- The sliding base of a clamp that grips a scored copper tube and pulls it apart. Stroke 10 mm along the tube.
- Datum: the tube's axis; heights are below it.
- Two fixed shafts, 20 mm, run parallel to the tube at 136 mm, 85 mm to each side. The bed's face is at 152.
- Two clamp cheeks, 125 long, stand on the carriage at 89. They reach from 39 to 102 mm on each side and must be located exactly.
- Between them stands an air cylinder, 75.5 square, with four M6 screws on a 56.5 square. Its foot is at 93, and its axis is 22 mm from the carriage's middle toward the cutter.
- A second cylinder pushes the end face at 113 with up to 1,870 N, and draws the carriage back by an M10 stud.
- The tube resists with up to 600 N.
- Copper dust; 120 a year.

The tube pulls 113 mm above the pushing cylinder, so the carriage wants to tip: 600 x 0.113 = 68 N m. Guides at the far ends resist that best. The shaft bores are 23 for lined bushes 25 long, with 26 mm recesses for wipers outside them. Bush middles are 92 mm apart, so each carries about 370 N, or 0.7 MPa.

The block is C45, 125 x 204 x 62, milled from both sides. At this number a casting would still need every one of these faces cut. Its underside clears the bed by 1 mm.

A channel 78 wide and 4 deep seats the clamp cylinder. M10 screws go up into the cheeks from below, their heads in counterbores 17 mm deep, and four 6 mm pins locate them. The stud's thread is 15 deep, in the end face on the push line.

The thinnest wall, 2 mm, lies under the wiper recesses, outside the loaded bushes.

CAD program (CadQuery, mm):

```python
"""Pull carriage."""

from math import ceil
import cadquery as cq


def tap_drill(size):
    return ceil(10 * (size - PITCH[size]) - 0.1) / 10


LINE_Z = 902
N7 = -0.02
CLEAR = {3: 3.4, 4: 4.5, 5: 5.5, 6: 6.6, 8: 9, 10: 11}  # ISO 273
COUNTERBORE = {4: 8, 5: 10, 6: 11, 8: 15, 10: 18}
PITCH = {3: 0.5, 4: 0.7, 5: 0.8, 6: 1, 8: 1.25, 10: 1.5, 12: 1.75}
TABLE_Z = 730
TABLE = TABLE_Z - LINE_Z  # the table's face, from the tube line
CUTTER_W = 204
CUTTER_T = 20
BED = TABLE + CUTTER_T
CLAMP_L = 125
CLAMP_SEAM = -89
CHEEK_SCREWS, CHEEK_PINS, CHEEK_PIN = (80, 116), (108, 160), (6, 20)
DIE_LIFT = 6
DIE_H = 20
TUNNEL_W = 78
TUNNEL_ROOF = -DIE_LIFT - DIE_H
COMPACT_TIP = 67
COMPACT_SCREWS = (56.5, 56.5)
COMPACT_X = 22
COMPACT_SEAT = TUNNEL_ROOF - COMPACT_TIP
WAY_Y = (-85, 85)
WAY_Z = -136
WAY_BUSH = (20, 23, 25)
WIPER_D, WIPER_W = 26, 4
PULL_Z = -113


def holes(body, places, d, depth):
    """Drilled, reamed or tapped holes; a thread is drawn at its major diameter."""
    return body.cut(places.circle(d / 2).extrude(-depth))


def blind_threads(body, places, size, depth):
    """Tapped to a depth; the core is drilled two pitches further."""
    body = holes(body, places, size, depth)
    return holes(body, places, tap_drill(size), depth + 2 * PITCH[size])


def dowel_holes(body, places, pin, fit):
    """Reamed for half of a pin; the pilot is drilled further."""
    d, length = pin
    body = holes(body, places, d + fit, length / 2 + 1)
    return holes(body, places, d - 0.2, length / 2 + 3)


def sunk_holes(body, places, size, depth, sink):
    """Clearance holes, counterbored for ISO 4762 heads."""
    body = holes(body, places, CLEAR[size], depth)
    return holes(body, places, COUNTERBORE[size], sink)


def clamp_base(bottom, cylinder):
    body = (
        cq.Workplane("XY", origin=(0, 0, bottom))
        .rect(CLAMP_L, CUTTER_W)
        .extrude(CLAMP_SEAM - bottom)
    )
    tunnel = (
        cq.Workplane("XY", origin=(0, 0, COMPACT_SEAT))
        .rect(CLAMP_L, TUNNEL_W)
        .extrude(CLAMP_SEAM - COMPACT_SEAT)
    )
    body = body.cut(tunnel)

    screws = cq.Workplane(cq.Plane((0, 0, BED), (1, 0, 0), (0, 0, -1))).rarray(*CHEEK_SCREWS, 2, 2)
    body = sunk_holes(body, screws, 10, CLAMP_SEAM - BED, 18)

    compact = cq.Workplane("XY", origin=(cylinder, 0, COMPACT_SEAT)).rarray(*COMPACT_SCREWS, 2, 2)
    body = blind_threads(body, compact, 6, 10)

    pins = cq.Workplane("XY", origin=(0, 0, CLAMP_SEAM)).rarray(*CHEEK_PINS, 2, 2)
    return dowel_holes(body, pins, CHEEK_PIN, N7)


part = clamp_base(BED + 1, -COMPACT_X)

ways = [(y, WAY_Z) for y in WAY_Y]
part = holes(part, cq.Workplane("YZ", origin=(CLAMP_L / 2, 0, 0)).pushPoints(ways), WAY_BUSH[1], CLAMP_L)
for x in (-CLAMP_L / 2 + WIPER_W, CLAMP_L / 2):
    part = holes(part, cq.Workplane("YZ", origin=(x, 0, 0)).pushPoints(ways), WIPER_D, WIPER_W)

pull = cq.Workplane(cq.Plane((-CLAMP_L / 2, 0, PULL_Z), (0, 1, 0), (-1, 0, 0)))
part = blind_threads(part, pull, 10, 15)

result = part
```
